This is the frame and upper grip of a locking welding clamp, 50,000 a year, used among spatter and damp. Take x backwards along the adjusting screw's axis and z up. A 6 mm thick jaw carrier turns on a 6 mm rivet at (0, -7) with 3.3 kN. A 4 mm fork plate, falling 21° towards the front, has the top of its back edge at (-31, -3.2) and a tongue behind it, 14 mm long and 6.24 mm wide; the work lifts its tips with 1,100 N, 70 mm ahead. A link 4.76 mm thick enters from below. Its round foot, 13 mm across, slides with its centre at z = -1 from x = 79.5 to 101.5, pushing up with 1.5 kN and back with 2.9 kN against a 5/16-18 UNC screw. A stud on one side of the foot, 5.8 mm across and 1.4 mm high, must keep it captive, yet let it out further forward. A 24 N spring hooks on at (53, 4.4).

The piece has to be frame, slide, nut and grip, so I fold it from one 2.28 mm strip of 16MnCr5. This is soft enough to curl and can be case hardened where the foot rubs.

- **Front:** the cheeks are 10.9 mm wide outside and 6.34 mm inside, which guides the carrier and leaves 0.1 mm in all for brazing the tongue. The nose hooks over the fork, so the lifting load presses into it. Bearing at the pivot is 3,300 / (2 × 2.28 × 6) = 121 MPa.
- **Slide:** the edges close to a 5.1 mm slot. Link and stud together measure 6.16 mm, so they stay in, but they pass the 9 mm mouth that ends at x = 71.5. A flat coined in the back at z = 5.5 gives the foot its full width to bear on.
- **Tail:** closed to an 11.6 mm tube, brazed along its seam and tapped over 10.5 mm. The thread is stopped off during carburising.
- **Spring:** a 3 mm wide tab, lanced from the back, takes the hook.

CAD program (FreeCAD, mm):

```python
"""Fixed handle."""

import math

import FreeCAD as App
import Part
from FreeCAD import Vector

A = (0, -7)  # carrier in the fixed handle
RIVET_D = 6
BRAZE_GAP = 0.1
FORK_T = 4
UPPER_SEAT, UPPER_ANGLE = (-30.5, -3), 21  # point in line with the fork's top face, FORK_FLAT behind its back edge, and the fork's slope
FORK_FLAT = 0.5
SHEET_T, CHEEKS_W, GRIP_W = 2.28, 10.9, 16
NOSE_X, NOSE_TOP, NOSE_R, NOTCH_LIP = -28.5, 11.2, 27.5, 2.5
GRIP_TOP, GRIP_BOTTOM, CURL_X, LIPS_X, SHOULDER_X = 8.1, -8.2, 59, 67, 99
NECK_X, NECK_D, TAIL_X = 108.5, 11.6, 119  # the tail is closed to a tube, brazed along its seam and tapped
CHEEKS_ROW, CURL_ROW = (12, CHEEKS_W, 9, -24), (CURL_X, GRIP_W, GRIP_TOP, -16)
GRIP = (GRIP_W, GRIP_TOP, GRIP_BOTTOM)
FIXED_ROWS = [[(NOSE_X, CHEEKS_W, NOSE_TOP, -30), CHEEKS_ROW],
              [CHEEKS_ROW, (20, 11.2, 8.6, -22), (36, 13.4, 8.2, -19), (52, 15.7, GRIP_TOP, -17), CURL_ROW],
              [CURL_ROW, (LIPS_X, *GRIP)],
              [(LIPS_X, *GRIP), (SHOULDER_X, *GRIP)],
              [(SHOULDER_X, *GRIP), (102, 15.8, 8, -8.8), (104.5, 15.4, 7.8, -9.3), (107, 14.1, 7.1, -8.1), (NECK_X + 1, 12, 6.1, -6.2)]]
CHEEK_EDGE = [(-27.5, -15), (-20.5, -21), (-11, -22.7), (1, -18.5), (17, -12.8), (33, -10), (48, -8.3), (60, -7.7)]
LIP_EDGE = [(LIPS_X, -8.3), (SHOULDER_X - 2, -8.3), (SHOULDER_X, -10), (TAIL_X, -10)]
SLOT_W, SLOT_END = 5.1, 107.5  # between the lips
MOUTH_W, MOUTH_END = 9, 71.5  # the slot's wide front end, where the link's foot is hooked in and out
TRACK_FROM, TRACK_TO, TRACK_Z = 58, 104, 5.5  # a flat coined inside the back, on which the foot bears with its whole width
TAB_X, TAB_L, TAB_W, TAB_ANGLE = 47, 8.5, 3, 50
THREAD_D = 7.94
FAR = 60  # beyond every face


def slot_section(x, width, top, bottom):
    """Upright slot outline across the handle at x."""
    r = width / 2
    p1, p2 = Vector(x, -r, bottom + r), Vector(x, -r, top - r)
    p3, p4 = Vector(x, r, top - r), Vector(x, r, bottom + r)
    return Part.Wire([
        Part.LineSegment(p1, p2).toShape(),
        Part.Arc(p2, Vector(x, 0, top), p3).toShape(),
        Part.LineSegment(p3, p4).toShape(),
        Part.Arc(p4, Vector(x, 0, bottom), p1).toShape(),
    ])


def fixed_form(runs, wall):
    """All that lies more than wall inside the fixed handle's outer face."""
    half_w, radius = CHEEKS_W / 2 - wall, NOSE_R - wall
    center = Vector(NOSE_X, 0, NOSE_TOP - NOSE_R)
    p1 = center + Vector(0, -half_w, 0)
    p2 = center + Vector(0, -half_w, radius - half_w)
    p3 = center + Vector(0, half_w, radius - half_w)
    p4 = center + Vector(0, half_w, 0)
    profile = Part.Wire([  # nose
        Part.LineSegment(p1, p2).toShape(),
        Part.Arc(p2, center + Vector(0, 0, radius), p3).toShape(),
        Part.LineSegment(p3, p4).toShape(),
        Part.LineSegment(p4, p1).toShape(),
    ])
    form = Part.Face(profile).revolve(center, Vector(0, -1, 0), 90)
    for rows in runs:
        sections = [
            slot_section(x, width - 2 * wall, top - wall, bottom + wall)
            for x, width, top, bottom in rows
        ]
        form = form.fuse(Part.makeLoft(sections, True, False, False, 8))
    return form


def fixed_room(runs):
    """The inside of the fixed handle, with the flat track in its back."""
    track = Part.makeBox(
        TRACK_TO - TRACK_FROM, SLOT_W, SHEET_T, Vector(TRACK_FROM, -SLOT_W / 2, TRACK_Z)
    )
    return fixed_form(runs, SHEET_T).fuse(track.translated(Vector(0, 0, -SHEET_T))).cut(track)


def spring_tab():
    outer, inner = 1.5 * SHEET_T, 0.5 * SHEET_T
    angle = math.radians(TAB_ANGLE)
    straight = TAB_L - SHEET_T * angle
    center = Vector(TAB_X, -TAB_W / 2, GRIP_TOP - outer)

    def on_bend(radius, a):
        return center + Vector(radius * math.sin(a), 0, radius * math.cos(a))

    along = Vector(straight * math.cos(angle), 0, -straight * math.sin(angle))
    p1, p2 = on_bend(outer, 0), on_bend(outer, angle)
    p3, p4 = on_bend(inner, angle), on_bend(inner, 0)
    profile = Part.Wire([
        Part.Arc(p1, on_bend(outer, angle / 2), p2).toShape(),
        Part.LineSegment(p2, p2 + along).toShape(),
        Part.LineSegment(p2 + along, p3 + along).toShape(),
        Part.LineSegment(p3 + along, p3).toShape(),
        Part.Arc(p3, on_bend(inner, angle / 2), p4).toShape(),
        Part.LineSegment(p4, p1).toShape(),
    ])
    return Part.Face(profile).extrude(Vector(0, TAB_W, 0))


def fixed_channel(runs, lip_edge):
    floor = -FORK_T - BRAZE_GAP
    seat = App.Placement(
        Vector(UPPER_SEAT[0], 0, UPPER_SEAT[1]), App.Rotation(Vector(0, -1, 0), UPPER_ANGLE)
    )
    notch = [
        seat.multVec(Vector(x, 0, z))
        for x, z in ((-FAR, 0), (-FORK_FLAT, 0), (-FORK_FLAT, floor), (-NOTCH_LIP, floor))
    ]
    cheek_points = [notch[-1]] + [Vector(x, 0, z) for x, z in CHEEK_EDGE]
    cheek = Part.BSplineCurve()
    cheek.interpolate(cheek_points)
    rest = Part.makePolygon([
        cheek_points[-1],
        *[Vector(x, 0, z) for x, z in lip_edge],
        Vector(TAIL_X, 0, FAR),
        Vector(notch[0].x, 0, FAR),
        *notch,
    ])
    # side outline, with the notch for the upper fork and the jaw's pivot
    side = Part.Face(Part.Wire([cheek.toShape(), *rest.Edges]))
    outline = side.translated(Vector(0, -FAR, 0)).extrude(Vector(0, 2 * FAR, 0))
    pivot = Part.makeCylinder(RIVET_D / 2, 2 * FAR, Vector(A[0], -FAR, A[1]), Vector(0, 1, 0))
    outline = outline.cut(pivot)
    window = Part.makeBox(  # window of the lanced tab
        TAB_L, TAB_W, 3 * SHEET_T, Vector(TAB_X, -TAB_W / 2, GRIP_TOP - 1.5 * SHEET_T)
    )
    return (
        fixed_form(runs, 0)
        .cut(fixed_room(runs))
        .common(outline)
        .cut(window)
        .fuse(spring_tab())
    )


def thread_bore():
    return Part.makeCylinder(THREAD_D / 2, TAIL_X - NECK_X, Vector(NECK_X, 0, 0), Vector(1, 0, 0))


handle = fixed_channel(FIXED_ROWS, LIP_EDGE)
for end, width in ((SLOT_END, SLOT_W), (MOUTH_END, MOUTH_W)):  # slot between the lips
    handle = handle.cut(
        Part.makeBox(end - TRACK_FROM, width, FAR, Vector(TRACK_FROM, -width / 2, -FAR))
    )
neck = Part.makeCylinder(NECK_D / 2, TAIL_X - NECK_X, Vector(NECK_X, 0, 0), Vector(1, 0, 0))  # threaded neck

result = handle.fuse(neck).cut(thread_bore()).removeSplitter()
Part.show(result)
```
